This door closes either end of an animal trap by its own weight. The same part must fit both ends, where latch and lock are on opposite hands.

From the ground, the door's centre and its mid-plane:

- Slots 3 mm wide; their side walls are 231.5 mm apart. Post flanges cover everything beyond 97.25 mm from centre.
- Landing blocks: 100.75 to 112.75 mm from centre, tops 18 mm up.
- Cross rail inside, top at 245.8 mm; it must not take the landing. The door is lifted by hand above it.
- Latch finger: 4 mm rod, 9.25 mm outside, top at 212 mm, tip 84.65 mm from centre. It must hold the door at least 172 mm up.
- Lock pawl: 3.2 to 4.7 mm outside, underside 24 mm up, reaching in to 90.7 mm. Tipped aside, it stands at 95.1 mm.
- An animal heaves up with 150 N against the pawl.
- 4,000 a year, outdoors.

One foot tab can serve both finger and pawl, because they stand on the same side. A mirrored second tab makes the door fit either end. The tabs are 12 mm wide, centred 88 mm out, so the outer edge at 94 mm overlaps the pawl by 3.3 mm yet passes it when tipped. They reach 13.5 mm from the face, past the finger. With undersides 13 mm up, they hold the door 199 mm high on a level finger.

In 1.5 mm DX51D, 150 N on a tab's edge gives 132 MPa of bending and 109 MPa of shear at the fold, at most 230 MPa combined. DX51D can't be relied on for that: it has no guaranteed yield, and its tensile strength may be as low as 270 MPa. Before the door is made, its sheet must be changed to galvanised S280GD, 1.5 mm thick as drawn, which yields at 280 MPa or more.

The sheet is 229.5 × 262 mm, with 1 mm of nominal play a side. Notches 17 × 18 mm land on the blocks. The inward top tab is the grip, 2 mm clear of the rail.

A brake can't fold tabs inside a blank, so the door is stamped from coil.

CAD program (OpenSCAD, mm):

```openscad
// Door.

$fn = 96;
eps = 0.01;

LENGTH = 1200;
SHEET = 1.5;
BEND_R = 1.5;
CORNER_R = 2;
K_FACTOR = 0.38;
BEND_L = PI / 2 * (BEND_R + K_FACTOR * SHEET);  // what a fold takes of the flat sheet
PITCH = 28;
MESHES_LONG = 40;
MESHES_ACROSS = 8;
WIRE = 2.5;  // rather than 2, which would yield when the loaded trap is carried
FOLD_CLEAR = 5.8;
HALF_L = MESHES_LONG * PITCH / 2;
HALF_W = MESHES_ACROSS * PITCH / 2;
SILL_Z = 3;  // the trap stands on its posts, with the lowest rings clear of the ground
COLLAR_OUT = 1.5 * WIRE + SHEET;
FLOOR_Z = SILL_Z + COLLAR_OUT;
HEIGHT = WIRE + MESHES_ACROSS * PITCH + FOLD_CLEAR;
ROOF_Z = FLOOR_Z + HEIGHT;
COLLAR_Y = HALF_L - WIRE / 2;
SLOT = 3;
GUIDE_LEG = 30;
GUIDE_X = HALF_W + COLLAR_OUT;
GUIDE_Y = COLLAR_Y + GUIDE_LEG;
LINER_X = GUIDE_X - SHEET;
LINER_Y = GUIDE_Y - SHEET - SLOT;
RAIL_TOP = ROOF_Z + COLLAR_OUT;
RAIL_FLANGE = 15;
STOP_W = 12;  // a block fills the foot of each slot, and the door lands on it edge-on
STOP_H = SILL_Z + RAIL_FLANGE;
STOP_X = LINER_X - SHEET - BEND_R - STOP_W / 2;
DOOR_H = 262;
DOOR_PLAY = 1;
GRIP_CLEAR = 2;
DOOR_W = 2 * (LINER_X - DOOR_PLAY);
DOOR_Y = LINER_Y + SLOT / 2;
NOTCH_X = STOP_X - STOP_W / 2 - DOOR_PLAY - CORNER_R;  // inside the posts its lower corners are notched for the stops
TAB_W = 12;
TAB_X = 88;
TAB_Z = 13;
TAB_REACH = LENGTH / 2 - DOOR_Y - SHEET / 2;
WINDOW_H = BEND_L + TAB_REACH - BEND_R;
TAB_ROOTS = [
    [-TAB_X, TAB_Z - BEND_R, 1],
    [TAB_X, TAB_Z - BEND_R, 1],
    [0, RAIL_TOP + GRIP_CLEAR + SHEET + BEND_R, -1]
];

// Outline as wide as a tab, square at the origin and round at its far end.
module tongue(length) {
    straight = length - TAB_W / 2;
    hull() {
        translate([-TAB_W / 2, 0]) square([TAB_W, straight]);
        translate([0, straight]) circle(d = TAB_W);
    }
}

fold = SHEET / 2 + BEND_R;

module notches() {
    for (side = [-1, 1])
        translate([side * DOOR_W / 2, 0])
            square([DOOR_W - 2 * NOTCH_X, 2 * STOP_H], center = true);
}

module sheet() {
    rotate([90, 0, 0])
        linear_extrude(SHEET, center = true)
            offset(r = -CORNER_R) offset(delta = CORNER_R)
                offset(r = CORNER_R) offset(delta = -CORNER_R)
                    difference() {
                        translate([-DOOR_W / 2, 0]) square([DOOR_W, DOOR_H]);
                        notches();
                    }
}

// Places its children at each root, with -y along the tab and z along its window.
module at_roots() {
    for (root = TAB_ROOTS)
        translate([root[0], 0, root[1]])
            rotate([root[2] > 0 ? 0 : 180, 0, 0])
                children();
}

module window() {
    rotate([90, 0, 0])
        linear_extrude(2 * SHEET, center = true)
            tongue(WINDOW_H);
}

// Quarter turn of the sheet, its ends reaching eps into the door and the tab.
module bend() {
    outer = BEND_R + SHEET;
    step = 360 / $fn;
    translate([0, -fold, 0])
        rotate([90, 0, 90])
            linear_extrude(TAB_W, center = true)
                polygon(concat(
                    [[outer, -eps]],
                    [for (a = [0 : step : 90]) outer * [cos(a), sin(a)]],
                    [[-eps, outer], [-eps, BEND_R]],
                    [for (a = [90 : -step : 0]) BEND_R * [cos(a), sin(a)]],
                    [[BEND_R, -eps]]
                ));
}

module tab() {
    translate([0, -fold, BEND_R])
        rotate([0, 0, 180])
            linear_extrude(SHEET)
                tongue(TAB_REACH - BEND_R);
}

module door() {
    difference() {
        sheet();
        at_roots() window();
    }
    at_roots() {
        bend();
        tab();
    }
}

door();
```
